This plate is the floor of a robot arm's turret. Datum: swing axis and underside; y points to the rear.

- Servo: stands shaft down on the axis, lugs on the top face at 12 mm. Body 40.7 × 19.7 mm, centred at y = 10.15, long side along y; M3 lug screws on 49.5 × 10 mm. Its 20 mm horn goes down through the plate.
- Side plates: at x = ±31. Each has M4 screws at y = -8 and 22, 6 mm up, reaching 12 mm in. Round each screw a 6 mm bush stands out 3 mm and locates the plate, with up to 42 N across it.
- Below: three M4 screws, put in from above with their heads on the top face, on a 54 mm circle at 30°, 150° and 270°; two 3 mm dowels at x = ±25, standing up 4 mm; a bearing's 37 mm outer ring, to be shut in. Everything inside 35 mm stands still, flush with the underside except for the horn, whose disc reaches 0.5 mm above it.
- Four leads are tied at the rear.

300 a year.

The lugs and the underside fix 12 mm, so I face 12.7 mm PVC sheet to that. The plate is milled from below, then from above, then stood on each edge.

The window is 41 × 20.3 mm, which lets the servo and its 20 mm horn through together. The lug screws go into M3 threads in the plate.

Threads cut in a plastic edge would wear each time a side plate comes off. Each M4 screw therefore meets a steel square nut, dropped into a slot 9.6 mm deep from above. The slot is 7.2 mm wide, so a 7 mm nut can't turn. The bushes enter seats of 6.05 mm, 3.5 mm deep, and can't bottom.

Underneath, a recess 35.5 mm wide and 1.5 mm deep clears the parts that stand still, and the rim round it covers the bearing's outer ring, except over some 67° at the rear, where the window cuts through. The rest shuts the ring in. Dowel holes are 3.05 mm wide and 5 mm deep. The rear narrows to a tail with a 4 mm hole for the cable tie.

The model, in FreeCAD:

```python
"""Deck."""

import FreeCAD as App
import Part
from FreeCAD import Vector

THIN = 3
THICK = 12
CORNER = 1.5
LEAD_IN = 0.3
CLOSE_PLAY = 0.05
M3_CLOSE = 3.05  # holes for the dowels
M4_SNUG = 4.2
M3 = 3
SQUARE_NUT = (7, 3.2)  # DIN 557 M4: flats, high
SERVO_LENGTH = 40.7
SERVO_NOSE = 10.2
SERVO_MIDDLE = SERVO_LENGTH / 2 - SERVO_NOSE
SERVO_PITCH = (49.5, 10)
SERVO_WINDOW = (41, 20.3)
SERVO_HOLES = [(SERVO_MIDDLE + i * SERVO_PITCH[0] / 2, j * SERVO_PITCH[1] / 2) for i in (-1, 1) for j in (-1, 1)]
DRUM_SCREW_CIRCLE = 27
DRUM_SCREWS = [App.Rotation(Vector(0, 0, 1), 30 + 120 * k).multVec(Vector(DRUM_SCREW_CIRCLE, 0, 0)) for k in range(3)]
DOWELS = [Vector(25, 0, 0), Vector(-25, 0, 0)]
DOWEL_HOLE = 5
STEADY_BORE = 35.5
DECK_HALF, DECK_NOSE, DECK_SIDE = 31, 32.5, (-14, 28)
DECK_TAIL, DECK_TAIL_HALF = 48, 14
HORN_ROOM = 1.5  # under the deck, which turns over the horn and the other parts that stand still
TIE_HOLE_Y, TIE_HOLE = 43.5, 4
CHEEK_SCREWS_Y = (-8, 22)
CHEEK_BUSH, CHEEK_BUSH_LENGTH = {"outer": 6, "collar": 9}, 6  # washer and hollow dowel in one, which locates the cheek on the deck
CHEEK_BUSH_HOLE, CHEEK_BUSH_DEPTH = CHEEK_BUSH["outer"] + CLOSE_PLAY, CHEEK_BUSH_LENGTH - THIN + 0.5  # in the deck
NUT_FACE, NUT_SLOT_PLAY, CHEEK_HOLE_DEPTH = 25, 0.2, 14
NUT_SLOT_CORNER, NUT_RELIEF_D, NUT_RELIEF_IN = 1.3, 1.9, 0.65  # round behind the nut, drilled out at its seat
NUT_SLOT = (SQUARE_NUT[1] + NUT_SLOT_CORNER, SQUARE_NUT[0] + NUT_SLOT_PLAY)
NUT_SEATS = [(side, y) for side in (-1, 1) for y in CHEEK_SCREWS_Y]
NUT_RELIEFS = [Vector(side * (NUT_FACE - NUT_RELIEF_IN), y + k * (NUT_SLOT[1] / 2 - NUT_RELIEF_IN), 0) for side, y in NUT_SEATS for k in (-1, 1)]
NUT_SLOT_DEPTH = (THICK + NUT_SLOT[1]) / 2


def rims(part, diameter, z):
    """The round edges of that diameter at that height."""
    return [edge for edge in part.Edges if isinstance(edge.Curve, Part.Circle)
            and abs(edge.Curve.Radius - diameter / 2) < 1e-3 and abs(edge.Curve.Center.z - z) < 1e-3]


def window_rims(part, z):
    """The edges of the largest opening in the face at that height."""
    face = max((face for face in part.Faces if abs(face.CenterOfMass.z - z) < 1e-3), key=lambda face: face.Area)
    inner_wires = [wire for wire in face.Wires if not wire.isSame(face.OuterWire)]
    return max(inner_wires, key=lambda wire: wire.Length).Edges


def nut_slots():
    slots = []
    for side, y in NUT_SEATS:
        middle = side * (NUT_FACE - NUT_SLOT[0] / 2)
        slot = Part.makeBox(NUT_SLOT[0], NUT_SLOT[1], NUT_SLOT_DEPTH,
                            Vector(middle - NUT_SLOT[0] / 2, y - NUT_SLOT[1] / 2, THICK - NUT_SLOT_DEPTH))
        behind = [edge for edge in slot.Edges if edge.BoundBox.ZLength > 1 and abs(edge.CenterOfMass.x) < abs(middle)]
        slots.append(slot.makeFillet(NUT_SLOT_CORNER, behind))
    return slots


front, back = DECK_SIDE
nose = Part.Arc(Vector(-DECK_HALF, front, 0), Vector(0, -DECK_NOSE, 0), Vector(DECK_HALF, front, 0)).toShape()
sides = Part.makePolygon([Vector(DECK_HALF, front, 0), Vector(DECK_HALF, back, 0), Vector(DECK_TAIL_HALF, DECK_TAIL, 0),
                          Vector(-DECK_TAIL_HALF, DECK_TAIL, 0), Vector(-DECK_HALF, back, 0), Vector(-DECK_HALF, front, 0)])
deck = Part.Face(Part.Wire([nose] + sides.Edges)).extrude(Vector(0, 0, THICK))

# window for a standard servo
window = Part.makeBox(SERVO_WINDOW[1], SERVO_WINDOW[0], THICK,
                      Vector(-SERVO_WINDOW[1] / 2, SERVO_MIDDLE - SERVO_WINDOW[0] / 2, 0))
window = window.makeFillet(CORNER, [edge for edge in window.Edges if edge.BoundBox.ZLength > 1])
deck = deck.cut(window)
deck = deck.makeChamfer(LEAD_IN, window_rims(deck, THICK))

for x, y in SERVO_HOLES:
    deck = deck.cut(Part.makeCylinder(M3 / 2, THICK, Vector(y, x, 0)))
for place in DRUM_SCREWS:
    deck = deck.cut(Part.makeCylinder(M4_SNUG / 2, THICK, place))
deck = deck.cut(Part.makeCylinder(TIE_HOLE / 2, THICK, Vector(0, TIE_HOLE_Y, 0)))
for place in DOWELS:
    deck = deck.cut(Part.makeCylinder(M3_CLOSE / 2, DOWEL_HOLE, place))
deck = deck.makeChamfer(LEAD_IN, rims(deck, M3_CLOSE, 0))
deck = deck.cut(Part.makeCylinder(STEADY_BORE / 2, HORN_ROOM))

# slots for DIN 557 M4 square nuts
for slot in nut_slots():
    deck = deck.cut(slot)
for place in NUT_RELIEFS:
    deck = deck.cut(Part.makeCylinder(NUT_RELIEF_D / 2, NUT_SLOT_DEPTH, place + Vector(0, 0, THICK - NUT_SLOT_DEPTH)))

for side, y in NUT_SEATS:
    mouth, inward = Vector(side * DECK_HALF, y, THICK / 2), Vector(-side, 0, 0)
    deck = deck.cut(Part.makeCylinder(M4_SNUG / 2, CHEEK_HOLE_DEPTH, mouth, inward))
    deck = deck.cut(Part.makeCylinder(CHEEK_BUSH_HOLE / 2, CHEEK_BUSH_DEPTH, mouth, inward))
    deck = deck.cut(Part.makeCone(CHEEK_BUSH_HOLE / 2 + LEAD_IN, CHEEK_BUSH_HOLE / 2, LEAD_IN, mouth, inward))

result = deck.removeSplitter()
Part.show(result)
```
